Inside a robot's elbow, the harness turns up through an opening in a cast wall and goes on into a rotating spindle. It must be tied at the opening, or the spindle's twist works its way back to the plugs.

Datum: an M5 threaded hole in the wall's flat top, with x forward, y left, z up. The top falls by 1 degree toward the left.
- The opening runs from y = 12 to 90 and from x = -19.6 to 7.4. Its corners are rounded by 8 mm, and its edges are as cast.
- The bundle is 13 mm across. Its centre passes x = -2.6, y = 27 at z = -23, nearly upright.

There is one threaded hole and no room for another. The load is the harness's own tug, a few newtons. The room is dry and closed. We need 1,000 a year.

The tie needs something upright beside the bundle, below the wall's top. A small angle does it: a tab under the screw, and a flange that hangs 34 mm down into the opening.

The flange's outer face stands at y = 20 below the bend. It leans with the wall's top, and at the tie's height it is at y = 19.6, 0.9 mm from the bundle, so a tie pulls the two together without bending the cables. It is 13 mm wide and plain: the tie goes round flange and bundle.

The opening's forward side leaves little room, so the part is set 1.5 mm off the screw's centre, from x = -8 to 5.

The opening's rounded corner sets this forward edge. At x = 7 the inside of the bend would overlap the casting by up to 0.7 mm, and the plate couldn't lie flat; at x = 5 it clears the corner by 1.1 mm. A cast edge that stands further proud must be dressed.

One M5 screw holds it by friction, enough for a few newtons.

The sheet is 2 mm S355, laser cut, bent once and zinc plated. Paint would only be rubbed off by the tie.

The part in CadQuery (millimetres):

```python
"""Elbow tie plate.

The axes point as in the brief, but the origin is the elbow's: the screw's hole in the wall's top is at (71.6, -26, 94.8).
"""

import cadquery as cq

CLEARANCE = 5.5  # M5
THICKNESS = 2
WIDTH = 13
FORWARD = -5  # the forward edge, at -5, clears the opening's rounded corner
BACK = 8
BEND = -16
LENGTH = 32
TIP = 3

# The elbow's top wall drops 2.8 over its 150 of draft.
ELBOW_TIE_AT = cq.Plane(origin=(71.6357, -26, 94.776), xDir=(-1, 0, 0), normal=(0, 2.8, 150))

# The plate and its flange, with an inner bend radius of one thickness
plate = (
    cq.Workplane("YZ", origin=(FORWARD, 0, 0))
    .moveTo(BEND, 0)
    .lineTo(BACK, 0)
    .lineTo(BACK, THICKNESS)
    .lineTo(BEND, THICKNESS)
    .tangentArcPoint((BEND - 2 * THICKNESS, -THICKNESS), relative=False)
    .lineTo(BEND - 2 * THICKNESS, -THICKNESS - LENGTH)
    .lineTo(BEND - THICKNESS, -THICKNESS - LENGTH)
    .lineTo(BEND - THICKNESS, -THICKNESS)
    .tangentArcPoint((BEND, 0), relative=False)
    .close()
    .extrude(WIDTH)
    .edges("(|Z and >Y) or (|Y and <Z)")
    .fillet(TIP)
)

# The screw's hole
plate = plate.faces(">Z").workplane(origin=(0, 0, THICKNESS)).hole(CLEARANCE)

result = cq.Workplane(obj=plate.val().moved(ELBOW_TIE_AT.location))
```
